A 175 g robot walks on two feet, 6,000 a year, and must balance on either one with its weight on the centre plane (x = 0, outward positive; y = 0 at the ankle). The leg stands on top from x = 27.6 to 30.1, with tabs 7.5 mm long at y = 0 and 6.5 mm at y = ±11.75. A 2.5 mm brace has a 7.5 mm tab along x, centred at x = 19.35. Beneath go two crosswise rails 2.5 mm thick, each with a 10 mm inner and a 9 mm outer tab 33 mm apart. The opposite foot is this one's mirror image; it passes overhead with 26 mm of lift, and lands 45 mm ahead or behind at the same level, with up to 8 mm of sideways play and bending between them. Keep within 195 mm in length and 55 mm outboard. The kit is cheap.

To balance on one foot, it must reach past x = 0, where the other foot also stands. So the plate is open like an E: a side strip, with a toe bar, a heel bar and, between them, a tongue for the brace.

It is 160 mm long. The bars are 16 mm wide and end at x = -15, and the openings between them and the tongue are 56 mm long. With the feet 45 mm apart, one bar of each foot lies in an opening of the other. The strip begins at x = 23, 8 mm from the other foot's bars, which is all that the play can take.

With the whole weight on one bar, the strip bends where the leg's edge rests: 1.7 x 57 / (12.8 x 2.5²/6) = 7 MPa, which 2.5 mm MDF can carry.

Laser cutting gives the slots square ends, each 0.2 mm longer than its tab. Toe and heel are alike, so the same plate turned end for end is the opposite foot.

The part in FreeCAD (millimetres):

```python
"""Foot. The left foot, with x = 0 on the robot's centre plane; turned end for end it is the right one."""

import FreeCAD as App
import Part
from FreeCAD import Vector

T = 2.5
TAB_PLAY = 0.2
TAB, LONG_TAB = 7.5, 10
RUN = 0.2
BOX_X = 18.8
SIDE_X = BOX_X / 2
COLLAR_L = 3
SPACERS = 5
SPACER_X = SIDE_X + T + COLLAR_L
LEG_X = SPACER_X + SPACERS * T + RUN
ANKLE_TAB, ANKLE_TAB_Y = 6.5, 11.75
BRACE_L = 16.5
FOOT_L, FOOT_OUT, BAR_W, TONGUE_IN = 160, 38.5, 16, 9
FOOT_IN, FOOT_GAP = 15, 8
STRIP_W = FOOT_OUT - FOOT_IN - FOOT_GAP
RAIL_PITCH = 33
RAIL_TABS = {-1: LONG_TAB, 1: 9}  # inner and outer: they differ so that a rail fits one way only
RAIL_X, RAIL_Y = (FOOT_OUT - FOOT_IN) / 2, (FOOT_L - BAR_W) / 2


def outward(length, width, y=0):
    """A plate that ends at the foot's outer edge, centred on y."""
    return Part.makeBox(length, width, T, Vector(FOOT_OUT - length, y - width / 2, 0))


def slot(x, y, length, rotation=0):
    """The cutter of the slot for a tab, centred on x, y."""
    l, w = length + TAB_PLAY, T + TAB_PLAY
    cutter = Part.makeBox(l, w, T, Vector(-l / 2, -w / 2, 0))
    cutter.rotate(Vector(0, 0, 0), Vector(0, 0, 1), rotation)
    cutter.translate(Vector(x, y, 0))
    return cutter


def upright_edges(shape, x):
    """The edges along z at x."""
    return [
        e for e in shape.Edges
        if abs(e.CenterOfMass.x - x) < 1e-3 and abs(e.CenterOfMass.z - T / 2) < 1e-3
    ]


foot = outward(STRIP_W, FOOT_L).multiFuse([
    outward(FOOT_OUT + TONGUE_IN, BAR_W),
    outward(FOOT_OUT + FOOT_IN, BAR_W, -RAIL_Y),
    outward(FOOT_OUT + FOOT_IN, BAR_W, RAIL_Y),
]).removeSplitter()
foot = foot.makeFillet(2, upright_edges(foot, -FOOT_IN))
foot = foot.makeFillet(1, upright_edges(foot, FOOT_OUT))

slots = []
for end, length in RAIL_TABS.items():
    for y in (-RAIL_Y, RAIL_Y):
        slots.append(slot(RAIL_X + end * RAIL_PITCH / 2, y, length))
slots.append(slot(LEG_X - BRACE_L / 2, 0, TAB))
slots.append(slot(LEG_X + T / 2, 0, TAB, 90))
for y in (-ANKLE_TAB_Y, ANKLE_TAB_Y):
    slots.append(slot(LEG_X + T / 2, y, ANKLE_TAB, 90))

result = foot.cut(slots)
Part.show(result)
```
